The front skin of a cabinet, 1.5 mm 304 stainless, has an opening 320 mm wide and 228 mm high for a label printer. Hands and wiping cloths pass its raw cut edge all day, so it needs a neat border on the outside. Taking the opening's lower edge as the datum, a second opening of the same width, for a pull-out shelf, starts 11 mm below and must stay clear. The border carries no load, meets disinfectant daily and must leave no loose joint where dirt collects. The maker needs 20 a year.

A flat frame is enough, laser-cut in one piece from the same 1.5 mm 304 as the skin. It can then be welded on and polished with it, which leaves no screws and no change of colour. Its inside is 320 x 228 mm, flush with the opening, so it takes nothing from the printer's room.

The border is 10 mm wide all round, 340 x 248 mm outside. Below, that stops 1 mm short of the shelf's opening, so a border of 12 mm would hang over it. Outer corners are rounded to 2 mm. The blank is deburred on both sides and its edges are broken 0.2 to 0.5 mm, because this is the edge that hands touch.

The part in build123d (millimetres):

```python
"""Niche trim: the border round the printer's opening.

The origin is the middle of the cabinet's front face, at the floor; z points up, and the opening's lower edge is at z = 1152.
"""

from build123d import *

SKIN = 1.5
NICHE_X = (-773, -453)
NICHE_Z = (1152, 1380)
NICHE_TRIM = 10
CUT = Mode.SUBTRACT


def front(y):
    """Looks at the viewer; its y is the cabinet's z."""
    return Plane((0, y, 0), (1, 0, 0), (0, -1, 0))


def corners(xs, ys):
    return [(xs[0], ys[0]), (xs[1], ys[0]), (xs[1], ys[1]), (xs[0], ys[1])]


def outline(points, r=0):
    """A polygon; r rounds every corner, and a third number rounds its own."""
    with BuildSketch() as sketch:
        turn = sum(a[0] * b[1] - a[1] * b[0] for a, b in zip(points, [*points[1:], points[0]]))
        Polygon(*[p[:2] for p in (points if turn > 0 else points[::-1])], align=None)
        for p in points:
            if radius := p[2] if len(p) > 2 else r:
                fillet(sketch.vertices().sort_by_distance((*p[:2], 0))[0], radius)
    return sketch.sketch


def slab(plane, points, t, r=0, mode=Mode.ADD):
    """Extrudes an outline by t along the plane's normal."""
    extrude(plane * outline(points, r), amount=t, dir=plane.z_dir, mode=mode)


with BuildPart() as trim:
    slab(front(0), corners(*((a - NICHE_TRIM, b + NICHE_TRIM) for a, b in (NICHE_X, NICHE_Z))), SKIN, 2)
    slab(front(0), corners(NICHE_X, NICHE_Z), SKIN, mode=CUT)

result = trim.part
```
